- One of four identical landing legs of a toy quadcopter that children fly indoors, 800,000 a year.
- Datum: screw axis, on the flat seat under the body; x toward the foot, z up; mm.
- The body offers a pilot hole for a 1.4 × 5 screw at the datum, 4.1 deep, and a round socket at x 3.8, 3.1 across and 3.5 deep.
- The floor is at z −13. The foot should touch it about 17 out, for a steady stance.
- Worst load: 10 N straight up on the foot, when a child leans on the craft and only two feet share it.
- Hard landings are frequent; a leg should bend and not snap, and be replaceable with a screwdriver.

Knocks decide the material: PA6 is tough and springs back. The shin leans out to a round foot 16.7 mm from the screw. From the peg's axis that is a lever of 12.9 mm, so 10 N gives 129 N·mm at the root. On a 3.8 mm round that is 24 MPa, against roughly 40 at yield for moist nylon. Toward the ankle the moment falls, so I taper the shin to 2.8 mm and end it in a 4 mm foot.

A 3 mm peg stops the leg turning, so one screw holds the 1.6 mm tab. Its pull, 10 × 10.8 / 5.9 = 18 N, is to be tested.

Peg, shin and foot share one plane of symmetry. The injection mould parts there, and only the screw hole needs a slide. The gate sits on the peg's end. The peg is 2.8 mm long in a 3.5 mm socket, so the gate's stub has 0.7 mm to hide in.

CAD program (build123d, mm):

```python
"""Leg. The origin is at its screw, on its seat; it leans out along x from under its peg."""

from build123d import *

SEAM = 21  # above the floor
LEAD_IN = 0.3
CLEAR_D = 1.7
LEG_ROOT = -8
LEG_RUN = 16.7
LEG_D, ANKLE_D, FOOT_D, FOOT_L = 3.8, 2.8, 4, 3.4
PEG_X = 3.8
PEG_D = 3
PEG_L = 2.8
TAB_W = 4.2
TAB_T = 1.6

knee, toe = Vector(PEG_X, 0, -LEG_D / 2 - 0.1), Vector(LEG_RUN, 0, FOOT_D / 2 - SEAM - LEG_ROOT)
length = (toe - knee).length
with BuildPart() as shin:
    with BuildSketch(Plane.XZ):
        with BuildLine():
            cuff = length + FOOT_D / 2 - FOOT_L
            heel = CenterArc((0, 0), LEG_D / 2, -90, 90)
            foot = CenterArc((0, length), FOOT_D / 2, 0, 90)
            Polyline(heel @ 1, (ANKLE_D / 2, cuff - 0.5), (FOOT_D / 2 - 0.15, cuff), foot @ 0)
            Line(foot @ 1, heel @ 0)
        make_face()
    revolve(axis=Axis.Z)
with BuildPart() as leg:
    add(shin.part.moved(Plane(knee, x_dir=(0, 1, 0), z_dir=toe - knee).location))
    with BuildSketch():
        SlotCenterPoint((PEG_X / 2, 0), (PEG_X, 0), TAB_W)
        Circle(CLEAR_D / 2, mode=Mode.SUBTRACT)
    extrude(amount=-TAB_T)
    with Locations((PEG_X, 0)):
        Cylinder(PEG_D / 2, PEG_L, align=(Align.CENTER, Align.CENTER, Align.MIN))
    chamfer(leg.edges().group_by(Axis.Z)[-1], LEAD_IN)

result = leg.part
```
